A small glass display lies under a circuit board and has to be held to it before the unit is closed. Design what goes between them. With the middle of the unit's back face as datum, the rear of the glass is at z 4.5 and the board's underside at z 7.5. The glass weighs about 1 g. Free area behind it: x -8 to 5.5, y ±8; a flat-cable socket starts beyond x -8. The glass is folded onto this part by hand, then slides into a pocket in the cover with 0.15 mm of play a side, so it must be able to shift a little. Dry indoor use. 5,000 a year.

The gap is 7.5 - 4.5 = 3 mm, so the pad is 3 mm thick. Double-sided foam tape holds the glass without a bracket and gives enough for the pocket to set its final position.

I make it 8 x 10 mm. That is 80 mm² of adhesive for a 1 g display, and centred on the datum it keeps 4 mm from the cable socket. A steel-rule die cuts it from the roll. The corners have a 1 mm radius.

The model, in build123d:

```python
"""Display pad. Origin: middle of the face on the glass, 4.5 mm above the middle of the unit's back face."""

from build123d import *

BOARD_Z = 7.5
GLASS_T = 1.3
GLASS_Z = 3.2
PAD_X, PAD_Y, PAD_R = 8, 10, 1
PAD_T = BOARD_Z - GLASS_Z - GLASS_T

with BuildPart() as pad:
    with BuildSketch():
        RectangleRounded(PAD_X, PAD_Y, PAD_R)
    extrude(amount=PAD_T)

result = pad.part
```
